Needed at 800 a year: the small wheel of an 18:1 helical stage. It drives a hardened gear of 198 left-hand teeth, normal module 0.6, pressure angle 20°, helix 11.5°, profile shift −0.63, at 64 mm between axes. Counting from the end face of the input hub, the gear's teeth lie from 0.5 to 10.5 mm, and the housing leaves a room 11 mm wide and 12 mm deep. The hub has a 7.5 mm bore, 12 mm deep with a chamfered mouth, which holds and drives the pinion. It turns at 3,000 rpm with 1.17 N m, and takes twice that in starts. The gear then pushes with 330 N along the pitch line, 123 N away from it and, either way, 67 N along the axis in steady running.

The ratio leaves 11 teeth. So few would be undercut, so the profile is shifted by +0.65, and the tips are shortened to 0.8 module to keep a land of 0.28 mm. The pinion measures 8.5 mm over its tips and 6.0 mm at the roots.

The teeth run through the full 21.5 mm, so hob and grinding wheel pass clear and the core has no step. Over the shank they are ground down to lands of 7.52 mm, pressed 0.02 mm tight into the hub over nearly 10 mm. Bending at the hub's mouth is 352 N × 5.5 mm / 21.4 mm³ = 90 MPa on the root circle alone. The thrust, 3.4 mm off the axis, brings it to 95 MPa at most, and starts double that to 190 MPa, still low for 16MnCr5.

Small flanks under 330 N need a hard surface, so it is case hardened and then ground. A 2 mm, 60° centre hole in each end carries it through hobbing and grinding, which keeps teeth and shank on one axis.

The model, in CadQuery:

```python
"""Pinion. Right-hand teeth run through the whole length, so that hob and wheel pass clear and the core has no step.
On the shank they are cut down to wide lands, which are pressed into the hub and stiffen the core where it bends most.
z = 0 is the shank's inner end; the hub's end face lies at z = 10.5."""

import math
import cadquery as cq

EDGE = 0.3  # broken edges
LEAD = 0.5  # lead-in chamfers
PRESS = 0.02  # on the shaft of a press fit
MODULE, HELIX, PRESSURE_ANGLE = 0.6, 11.5, 20
PINION_TEETH = 11
PINION_SHIFT = 0.65
PINION_ADDENDUM = 0.8  # modules; the short tips keep a land of 0.28
BACKLASH = 0.015  # each wheel is thinned by it
PINION_W = 11
SHANK_D, SHANK_L = 7.5, 10.5
CENTRE_D, CENTRE_ANGLE = 2, 60  # the pinion is hobbed and ground between these centres


def polar(r, angle):
    return (r * math.cos(math.radians(angle)), r * math.sin(math.radians(angle)))


def pitch_radius(teeth):
    return teeth * MODULE / math.cos(math.radians(HELIX)) / 2


def tip_radius(teeth, shift, addendum=1):
    return pitch_radius(teeth) + MODULE * (addendum + shift)


def twist(teeth, length):
    """Degrees by which a tooth winds round the axis over that length."""
    return math.degrees(length * math.tan(math.radians(HELIX)) / pitch_radius(teeth))


def helical_teeth(teeth, shift, width, hand):
    """A solid involute wheel from z = 0 to width, with a tooth on +X at z = 0; hand is 1 for right, -1 for left."""
    normal = math.radians(PRESSURE_ANGLE)
    across = math.atan(math.tan(normal) / math.cos(math.radians(HELIX)))
    pitch, tip = pitch_radius(teeth), tip_radius(teeth, shift)
    base, root = pitch * math.cos(across), tip - 2.25 * MODULE
    involute = lambda angle: math.tan(angle) - angle
    at_base = (math.pi / 2 + 2 * shift * math.tan(normal)) / teeth - BACKLASH / (2 * pitch) + involute(across)
    half = lambda r: math.degrees(at_base - involute(math.acos(min(base / r, 1))))
    foot = root + 0.3 * MODULE  # the root's radius ends here
    radii = [foot + (tip - foot) * k / 6 for k in range(7)]
    step = 360 / teeth
    gap = step / 2 - half(foot)
    corner = [(foot, 1), (root + 0.07 * MODULE, 0.8), (root, 0.4)]  # the hob's rounded tip: radius, and share of the gap
    floor = [(r, -share) for r, share in corner] + corner[::-1]
    outline = cq.Workplane("XY")
    for a in (k * step for k in range(teeth)):
        outline = (
            outline.spline([polar(r, a - half(r)) for r in radii])
            .threePointArc(polar(tip, a), polar(tip, a + half(tip)))
            .spline([polar(r, a + half(r)) for r in reversed(radii)])
            .spline([polar(r, a + step / 2 + share * gap) for r, share in floor])
        )
    return outline.close().twistExtrude(width, hand * twist(teeth, width), clean=False)


shank, tip, length = (SHANK_D + PRESS) / 2, tip_radius(PINION_TEETH, PINION_SHIFT, PINION_ADDENDUM), SHANK_L + PINION_W
centre, depth = CENTRE_D / 2, CENTRE_D / 2 / math.tan(math.radians(CENTRE_ANGLE / 2))
stop = SHANK_L - EDGE  # the cone from here seats in the hub's chamfer

# half section through points (radius, z)
section = [
    (0, depth),
    (centre, 0),
    (shank - LEAD, 0),
    (shank, LEAD),
    (shank, stop),
    (tip, stop + tip - shank),
    (tip, length - EDGE),
    (tip - EDGE, length),
    (centre, length),
    (0, length - depth),
]
pinion = (
    cq.Workplane("XZ")
    .polyline(section)
    .close()
    .revolve(360, (0, 0, 0), (0, 1, 0))
    .intersect(helical_teeth(PINION_TEETH, PINION_SHIFT, length, 1))
)

result = pinion
```
